This hand lever clamps a glass plate: it rocks on an upright 3 mm pin, carries a pressure bar on one side and is pressed by the thumb on the other. Measured from the pin, the bar is fastened 17.5 mm to one side, at two points 30 mm apart in height, on a plane 3.5 mm inward; two springs of 6.5 mm outer and 4.9 mm inner diameter press outward 11 mm to the other side, 18 mm apart, and end 6 mm outward of the pin when shut. The pin runs in two fixed lugs, 42.8 mm high overall, on which the lever must turn 20 degrees and slide up 2 mm. Springs push with 32 N shut and 47 N open; the thumb should need at most 40 N, and a 100 N push must do no harm. One shape should serve both hands, at 8,000 a year.

The lever is a hollow shell of moulded polycarbonate, 42.5 mm long and 50 mm high, with 2.5 mm side walls and a 3 mm front, which a sunk panel thins to 2 mm on the bar's side. It is symmetrical about its middle height, so turned over it fits either hand.

Inside, the shell is 45 mm high. Over lugs of 42.8 mm that gives the 2 mm of slide with little to spare, and the end walls serve as the slide's stops. The pin hole is 3.2 mm, a free running fit.

The tail flares outward by 25 degrees, which leaves it room to be pressed in. The thumb acts 17.7 mm from the pin; with the springs' 47 N at 12.2 mm when open, it needs 32 N. Four low upright ribs keep the thumb from slipping along the tail's slope.

Stubs 4.4 mm wide centre the springs. Two bosses with tapered pilot holes take 2.9 mm tapping screws for the bar.

The part in build123d (millimetres):

```python
"""Paddle. A sprung rocker, the same for both hands: the thumb presses its ribbed tail, and slides it up to keep it open."""

from math import radians, tan
from build123d import *

LEAN = 0.6
WALL, THIN, RIB = 3, 2.5, 1.8
SIDES = (1, -1)
UP = (Align.CENTER, Align.CENTER, Align.MIN)
DOWN = (Align.CENTER, Align.CENTER, Align.MAX)
PIVOT_W = 45.5
PIN_HOLE = 3.2
PADDLE_HIGH, PADDLE_R, NOSE, TAIL, FRONT, BACK = 50, 6, -22, 20.5, 7.5, -3.5
FLARE, FLARE_FROM, FLARE_R = 25, 3, 12
SCREW_AT, SCREW_SPAN = -17.5, 30
SPRING_D = 6.5
SPRING_L = 19.5
SPRING_ARM, SPRING_ZS, SEAT_W, STUB_D, STUB_L = 11, (9, -9), 32, 4.4, 2


def slope(angle):
    return tan(radians(angle))


def span(x0, x1, y0, y1, radius=0, mode=Mode.ADD):
    """A rectangle by its edges, in the open sketch."""
    with Locations(((x0 + x1) / 2, (y0 + y1) / 2)):
        if radius:
            RectangleRounded(abs(x1 - x0), abs(y1 - y0), radius, mode=mode)
        else:
            Rectangle(abs(x1 - x0), abs(y1 - y0), mode=mode)


def corners(sketch, *points):
    return [sketch.vertices().sort_by_distance((*point, 0))[0] for point in points]


def paddle_plan(front, knee, radius):
    """All that lies behind a face which runs level at `front` and flares out from `knee`."""
    far = PADDLE_HIGH + 30
    with BuildPart() as behind:
        with BuildSketch() as plan:
            Polygon((-far, -far), (far, -far), (far, front + (far - knee) * slope(FLARE)), (knee, front), (-far, front), align=None)
            fillet(corners(plan, (knee, front)), radius)
        extrude(amount=far, both=True)
    return behind.part


def paddle_form(side_wall=0, front_wall=0):
    """The paddle's outer form or, with its walls, the room inside."""
    half = PADDLE_HIGH / 2 - side_wall
    with BuildPart() as form:
        with BuildSketch(Plane((0, BACK, 0), x_dir=(1, 0, 0), z_dir=(0, 1, 0))):
            span(NOSE + side_wall, TAIL - side_wall, -half, half, PADDLE_R - side_wall)
        extrude(amount=22, taper=LEAN)
        add(paddle_plan(FRONT - front_wall, FLARE_FROM + front_wall * slope(FLARE / 2), FLARE_R + front_wall), mode=Mode.INTERSECT)
    return form.part


outward = Rot(-90, 0, 0)
with BuildPart() as paddle:
    add(paddle_form())
    fillet([e for e in paddle.edges() if e.bounding_box().min.Y > FRONT - 1 and (e.length < PADDLE_HIGH - 2)], 1.5)
    add(paddle_plan(BACK, FLARE_FROM, FLARE_R), mode=Mode.SUBTRACT)
    add(paddle_form(THIN, WALL), mode=Mode.SUBTRACT)
    with BuildSketch(Plane.XZ.offset(-FRONT)):  # sunk panel
        span(NOSE - 6, 0, -15.5, 15.5, 4)
    extrude(amount=1, taper=45, mode=Mode.SUBTRACT)
    with BuildSketch(Plane(Pos(FLARE_FROM, FRONT) * Rot(0, 0, FLARE) * outward)):  # thumb ribs
        with Locations((10.5, 0)):
            with GridLocations(2.8, 0, 4, 1):
                Rectangle(RIB, 34)
    extrude(amount=0.6, taper=FLARE + 10)
    with Locations(*[Pos(SCREW_AT, BACK, k * SCREW_SPAN / 2) * outward for k in SIDES]):  # screw bosses
        Cone(2.9, 3, FRONT - WALL - BACK, align=UP)
        Cone(1.2, 1.1, FRONT - WALL - BACK, align=UP, mode=Mode.SUBTRACT)
    seats = [Pos(SPRING_ARM, SEAT_W + SPRING_L - PIVOT_W, z) * outward for z in SPRING_ZS]
    with Locations(*seats):  # spring seats
        Cone(SPRING_D / 2, SPRING_D / 2 + 0.1, WALL + 0.5, align=UP)
        Cone(STUB_D / 2 - 0.4, STUB_D / 2, STUB_L, align=DOWN)
        Cone(1.1, 1, 2 * STUB_L, mode=Mode.SUBTRACT)
    Cylinder(PIN_HOLE / 2, PADDLE_HIGH, mode=Mode.SUBTRACT)

result = paddle.part
```
